- Keeps the outer ring of a servo motor's rear bearing in its seat when the shaft is pulled forward with 210 N.
- It fills the 4 mm between a permanent-magnet brake and the rear shield. Datum: its face toward the brake.
- Brake magnet: 83.95 mm outside, 45 mm bore, four M4 threads on 66 mm at 0°, 90° and so on, and four on 71 mm at 45°.
- The first four fix this part to the magnet, before the shield is there. Screws through the shield use the other four and draw everything together.
- Shield: seat of 84 mm; bearing outer ring of 52 mm, flush with the shield's face. The bearing's seals and inner ring must stay free.
- The brake must keep its holding force.
- 2,000 a year.

A magnetic plate flat on the back of the magnet would short its flux and cost holding force, so this ring is of 303 stainless, which also turns well from bar.

It is 83.9 mm outside, to slip into the 84 mm seat, and 4 mm thick. The 46 mm bore laps the bearing's outer ring by 3 mm all round and stays clear of what turns. The magnet backs the ring down to 45 mm, so the 210 N presses it flat and doesn't bend it.

Four holes on the 66 mm circle are countersunk from the shield's side, 9.4 mm wide, which puts the heads 0.2 mm below the face. Their rims stay outside the 52 mm bearing ring, so the clamping face is unbroken. Four plain 4.5 mm holes on the 71 mm circle let the long screws through. Chamfers of 0.5 mm lead it into its seat.

CAD program (CadQuery, mm):

```python
"""Bearing retainer. Screwed to the back of the brake's magnet. The brake screws draw both onto the shield and the rear bearing's outer ring."""

import cadquery as cq

LEAD_IN = 0.5
CLEAR = {2.5: 2.9, 3: 3.4, 4: 4.5, 5: 5.5, 6: 6.6}  # ISO 273 medium clearance holes
SUNK_HEAD = 2.24  # ISO 10642 head, in screw diameters
SUNK_BELOW = 0.2  # of a countersunk head that another piece lies on
SHOULDER_D = 46
RETAINER_D, RETAINER_T, RETAINER_CIRCLE, RETAINER_SCREW = 83.9, 4, 66, 4
BRAKE_CIRCLE = 71
BRAKE_SCREW = 4


def sunk_seat(d):
    """The rim of a countersink that takes the head just below the face."""
    return SUNK_HEAD * d + 2 * SUNK_BELOW


retainer = (
    cq.Workplane("XY")
    .circle(RETAINER_D / 2)
    .extrude(RETAINER_T)
    .edges("%CIRCLE")
    .chamfer(LEAD_IN)
    .faces(">Z")
    .workplane(origin=(0, 0, RETAINER_T))
    .hole(SHOULDER_D)
    .polarArray(RETAINER_CIRCLE / 2, 0, 360, 4)
    .cskHole(CLEAR[RETAINER_SCREW], sunk_seat(RETAINER_SCREW), 90)
    .polarArray(BRAKE_CIRCLE / 2, 45, 360, 4)
    .hole(CLEAR[BRAKE_SCREW])
)

result = retainer
```
